We need the first reduction gear for small brushed motors in a floor robot. Three go into each robot, 600,000 a year.

Heights count from the motor's seat. The gear turns on a fixed 2 mm steel pin between a case floor at 2.8 mm and a lid at 14.5. Round the pin the floor has a bearing pad 4.4 mm across, then a groove 0.5 deep out to 9.4 mm.

It is driven by an acetal pinion 14.0 mm away: module 0.5, 12 teeth, profile shift +0.4, from 3 to 8.8 high. It drives an acetal wheel 18.6 mm away on the other side: module 0.6, 50 teeth, shift −0.4, from 9.3 to 13.8 high. That stage must reduce by 50/12.

The motor stalls at 20 mN m; the gear turns at up to 2,500 rpm, greased. We cannot cut gears.

Both neighbours are acetal, so I choose nylon 6, which wears better against acetal than acetal does. With no gear cutting, the wheel and its pinion are moulded in one piece.

The centre distances settle the teeth: 44 of module 0.5 with a shift of −0.4, and 12 of module 0.6 with +0.4, which also avoids undercut. At stall the pinion carries 20 × 44/12 / 3.6 = 20 N. Over the 4.5 mm of mesh, with a form factor of 0.37, that is 20 / (4.5 × 0.6 × 0.37) = 20 MPa at the root. That factor needs rounded roots: with sharp ones it is only 0.26, and the stress is 20 / (4.5 × 0.6 × 0.26) = 28 MPa, before the corner's notch effect. So the roots of both gears have the fillet that a rack with a tip radius of 0.38 modules generates: a tip radius of 0.23 mm for the pinion and 0.19 mm for the wheel.

The wheel is 4 mm wide, cored from both sides to a 2 mm web, so that it cools evenly and stays round. An 8 mm hub bears on the floor's pad. The mould's pin gate sits on the hub outside that pad, and its stub runs in the groove. Overall the gear is 11.4 mm long, with 0.3 of end play, on a 2.1 mm bore.

CAD program (CadQuery, mm):

```python
"""First gear."""

import math
import cadquery as cq

PIN = 2  # diameter of the fixed pin on which the gear turns
FIRST_WHEEL = (0.5, 44, -0.4)
FIRST_PINION = (0.6, 12, 0.4)
BACKLASH = 0.16  # modules
RACK_TIP = 0.38  # modules: tip radius of the rack that generates the fillets at the teeth's roots
FIRST_LEVELS = (2.9, 3.3, 7.3, 14.3)
GEAR_HUB = 8


def polar(r, angle, at=(0, 0)):
    return at[0] + r * math.cos(math.radians(angle)), at[1] + r * math.sin(math.radians(angle))


def tan(angle):
    return math.tan(math.radians(angle))


def level(z):
    return cq.Workplane("XY", origin=(0, 0, z))


def teeth(gear, z0, z1):
    """Involute teeth of 20 degrees, the first one on +x."""
    module, count, shift = gear
    pitch = module * count / 2
    base, tip, root = pitch * math.cos(math.radians(20)), pitch + module * (1 + shift), pitch - module * (1.25 - shift)
    involute = lambda r: math.tan(a := math.acos(min(base / r, 1))) - a
    half = lambda r: math.degrees((math.pi / 2 + 2 * shift * tan(20) - BACKLASH / 2) / count + involute(pitch) - involute(r))
    edge = RACK_TIP * module
    depth = pitch - root - edge  # the rack's tip is rounded about a point this far inside the pitch line,
    aside = pitch * math.radians(180 / count - half(pitch)) - depth * tan(20) - edge / math.cos(math.radians(20))  # and this far from the middle of the gap

    def fillet_at(normal):
        """Radius, and half the tooth's angle, where the rack's round touches the root with its normal at this angle to the pitch line."""
        roll = depth / tan(normal)
        across, up = polar(edge, -normal, (roll, pitch - depth))
        return math.hypot(across, up), 180 / count - math.degrees(math.atan2(across, up) - (roll - aside) / pitch)

    foot = fillet_at(20)[0]  # here the fillet runs into the involute
    mid = foot + 0.45 * (tip - foot)
    outline = level(z0)
    for k in range(count):
        on = lambda r, side: polar(r, 360 * k / count + side * half(r))
        low = lambda normal, side: polar(fillet_at(normal)[0], 360 * k / count + side * fillet_at(normal)[1])
        start = low(90, -1)
        outline = outline.lineTo(*start) if k else outline.moveTo(*start)
        # one arc follows each fillet within 0.01 mm
        outline = (
            outline.threePointArc(low(40, -1), low(20, -1))
            .threePointArc(on(mid, -1), on(tip, -1))
            .lineTo(*on(tip, 1))
            .threePointArc(on(mid, 1), low(20, 1))
            .threePointArc(low(40, 1), low(90, 1))
        )
    return outline.close().extrude(z1 - z0)


def cored(body, gear, hub, z0, z1):
    """Cores a wheel from both sides, between its hub and its rim, down to a web."""
    rim = gear[0] * (gear[1] - 2.5 + 2 * gear[2]) - 3.4
    middle = (z0 + z1) / 2
    below = level(z0).circle(rim / 2).circle(hub / 2).extrude(middle - 1 - z0)
    above = level(middle + 1).circle(rim / 2).circle(hub / 2).extrude(z1 - middle - 1)
    return body.cut(below).cut(above)


foot, under, over, top = FIRST_LEVELS
result = (
    cored(teeth(FIRST_WHEEL, under, over), FIRST_WHEEL, 9.2, under, over)
    .union(teeth(FIRST_PINION, over, top))
    .union(level(foot).circle(GEAR_HUB / 2).extrude(under - foot))
    .cut(level(foot).circle((PIN + 0.1) / 2).extrude(top - foot))
)
```
